Two steel gripper jaws, 16 mm thick, turn side by side in an aluminium fork whose slot is 19.4 mm wide, 22 mm deep and 48 mm long, and this part lines the slot on each side so that jaws and fork don't wear each other. The jaws' pivots are 4 mm pins across the slot, 30 mm apart, 10 mm below its root and 12 mm above its open edge. Pulling a sprue presses the jaws sideways against one lining with up to 100 N, 1.2 million times a year and without regular greasing; each gripper takes two, which makes 400 a year.

A dry sliding face between steel and aluminium suggests acetal, which needs no grease. The slot leaves 3.4 mm beside the jaws; two linings of 1.5 mm use 3 mm of it, and the remaining 0.4 mm lets the jaws turn freely without rattling much.

The load is light: even if only 100 mm² of a jaw touches, 100 N gives 1 MPa. The lining is 42 × 20 mm, set 1 mm below the pivots' line, so it stays 1 mm clear of the slot's root and 1 mm inside the open edge, where it can't catch on a sprue.

The two pivot pins pass through 4.3 mm holes and hold it in place, so it needs no screws or glue and is changed when the pins are out. As a flat shape it is laser cut from sheet, and because it is symmetrical the same piece serves both sides.

The model, in CadQuery:

```python
"""Jaw shell. Lines the fork beside the jaws."""

import cadquery as cq


def pair(u):
    return (-u / 2, u / 2)


TUBE_W = 50
JAW_PIVOT_Y = 15
JAW_PIN = 4
SHELL_T = 1.5
SHELL_H = 20

shell = (
    cq.Workplane("YZ")
    .center(0, -1)
    .box(TUBE_W - 8, SHELL_H, SHELL_T)
    .edges("|X")
    .fillet(4)
)
pins = (
    cq.Workplane("YZ")
    .pushPoints([(y, 0) for y in pair(2 * JAW_PIVOT_Y)])
    .circle(JAW_PIN / 2 + 0.15)
    .extrude(SHELL_T, both=True)
)

result = shell.cut(pins)
```
